This ring clamps the outer rim of a rolling diaphragm onto the base of a wafer polishing head. Heights are from the base's top.

The base has the bead groove, at 88.5 mm radius, and a step for the rubber in to 82.5 mm. It has twelve M4 threads at 97 mm, the first at 0°. The diaphragm's fold moves between 74.5 and 82.5 mm radius and rises to 13 mm; slurry should be kept off it. The turning body inside has a radius of 74.5 mm. The ring turns with it, but the body can tilt 0.75° against the ring, about a point 34 mm below the base's top.

Two steel stop blocks sit on the ring at 90° and 270°, with their feet at height 10. Each foot is 30° wide, 6 mm thick, and reaches from 82.5 to 106 mm, with two M4 screws at 95.5 mm, 9° either side of its middle. Its outer corners are chamfered by 2.5 mm. Each pulls up with 750 N, which acts on the block's nose at about 73 mm radius. A cover fits round the ring at 110.3 mm radius, rests at height 16 and ends at 22. It reaches in to 81 mm, and inside 86.3 mm it is hollowed up to height 20.3. We build 400 heads a year.

The ring is 6061, turned and then milled and drilled. It wears an anodised coat because slurry can reach it.

It fills the room from 82.5 to 110 mm radius and is 16 mm tall, so that the cover rests on it. The flat underside meets the base metal to metal outside the bead. Twelve screws share the blocks' pull, about 125 N each on average and more beside the blocks. The pull acts 24 mm inside the screws, so it also tips the ring about its outer edge. If the screw under a block took all of this alone, it would carry 750 × 37 / 13, or about 2130 N. The screws must therefore be A4-70, whose proof load in M4 is about 3950 N.

Two pockets, 6 mm deep, take the blocks' feet with 0.3 mm of play and leave 10 mm of metal for their threads. One clamp screw lies under each block. I therefore seat all the heads at 5.5 mm: a 4 mm head ends at 9.5, just under the pocket's floor. The blocks must go on after these screws.

Above the ring a hood rises 4 mm, with a lip 2 mm thick reaching in to 78 mm radius. It shades the fold from slurry and stands 3.5 mm from the turning body, or 2.8 mm when that is fully tilted. It is cut away at the blocks, to 28 mm either side of their middle, and the lip is pared back out to 46 mm. The fold is less shaded there: beside the blocks only the cover hangs over it, in to 81 mm.

The model, in build123d:

```python
"""Outer clamp."""

from math import cos, radians, sin
from build123d import *

def polar(r, angle):
    return (r * cos(radians(angle)), r * sin(radians(angle)))


def circle(r, n, start=0):
    return [polar(r, start + 360 * k / n) for k in range(n)]


CLEAR = {3: 3.4, 4: 4.5, 5: 5.5}
CLAMP_T = 16
LIP_R, SCALLOP_R, SCALLOPS = 78, 55.5, circle(32, 2, 90)
CHAMBER_R, CLAMP_R, HOOD_R, HOOD_H, LIP_T, BLOCK_SEAT_W = 82.5, 110, 86, 4, 2, 56
CLAMP_SCREWS = circle(97, 12)
CLAMP_SEAT = 5.5
HEAD_BORE = 8.3
NOSE_R = 71
BLOCK_ARC = 30
NOSE_CHAMFER = 2.5
BLOCK_FOOT_R = 106
BLOCK_FOOT_T = 6
BLOCK_PLAY = 0.3
COVER_SCREW_R = 95.5
BLOCK_SCREWS = [polar(COVER_SCREW_R, side + a) for side in (90, 270) for a in (-9, 9)]


def bent_line(corners, close=False):
    """A line through (r, z) corners; a third number is that corner's radius."""
    radii = [c[2] if len(c) > 2 else 0 for c in corners]
    return FilletPolyline(*[c[:2] for c in corners], radius=radii if close else radii[1:-1], close=close)


def turned(corners, mode=Mode.ADD):
    with BuildSketch(Plane.XZ) as section:
        with BuildLine():
            bent_line(corners, close=True)
        make_face()
    revolve(section.sketch, Axis.Z, mode=mode)


def pocket(sketch, z, depth):
    extrude(Pos(Z=z) * sketch, depth, dir=(0, 0, 1), mode=Mode.SUBTRACT)


def holes(points, d, z, depth):
    """Holes from height z: upward, or downward if the depth is negative."""
    with Locations(*[(*p, z + depth / 2) for p in points]):
        Cylinder(d / 2, abs(depth), mode=Mode.SUBTRACT)


def sector(r, arc):
    with BuildSketch() as wedge:
        Circle(r)
        Polygon((0, 0), polar(2 * r, 90 - arc / 2), polar(2 * r, 90 + arc / 2), align=None, mode=Mode.INTERSECT)
    return wedge.sketch


def block_seat():
    with BuildSketch() as seat:
        add(sector(BLOCK_FOOT_R, BLOCK_ARC))
        Circle(NOSE_R, mode=Mode.SUBTRACT)
        fillet(seat.vertices(), NOSE_CHAMFER)
        offset(amount=BLOCK_PLAY)
    return seat.sketch


OUTER_CLAMP = [(CHAMBER_R, 0, 1), (CLAMP_R, 0), (CLAMP_R, CLAMP_T, 1), (HOOD_R, CLAMP_T, 0.5), (HOOD_R, CLAMP_T + HOOD_H, 0.5),
               (LIP_R, CLAMP_T + HOOD_H, 1), (LIP_R, CLAMP_T + HOOD_H - LIP_T, 0.5), (CHAMBER_R, CLAMP_T + HOOD_H - LIP_T, 0.5)]

# Clamps the rolling diaphragm to the base; its lip shields the fold from slurry.
with BuildPart() as clamp:
    turned(OUTER_CLAMP)
    with BuildSketch(Plane.XY.offset(CLAMP_T)):
        Rectangle(BLOCK_SEAT_W, 3 * CLAMP_R)
    extrude(amount=HOOD_H, mode=Mode.SUBTRACT)
    for side in (0, 180):
        pocket(Rot(Z=side) * block_seat(), CLAMP_T, -BLOCK_FOOT_T)
    holes(SCALLOPS, 2 * SCALLOP_R, CLAMP_T, HOOD_H)
    holes(CLAMP_SCREWS, CLEAR[4], 0, CLAMP_T)
    holes(CLAMP_SCREWS, HEAD_BORE, CLAMP_SEAT, CLAMP_T)
    holes(BLOCK_SCREWS, 4, 0, CLAMP_T)

result = clamp.part
```
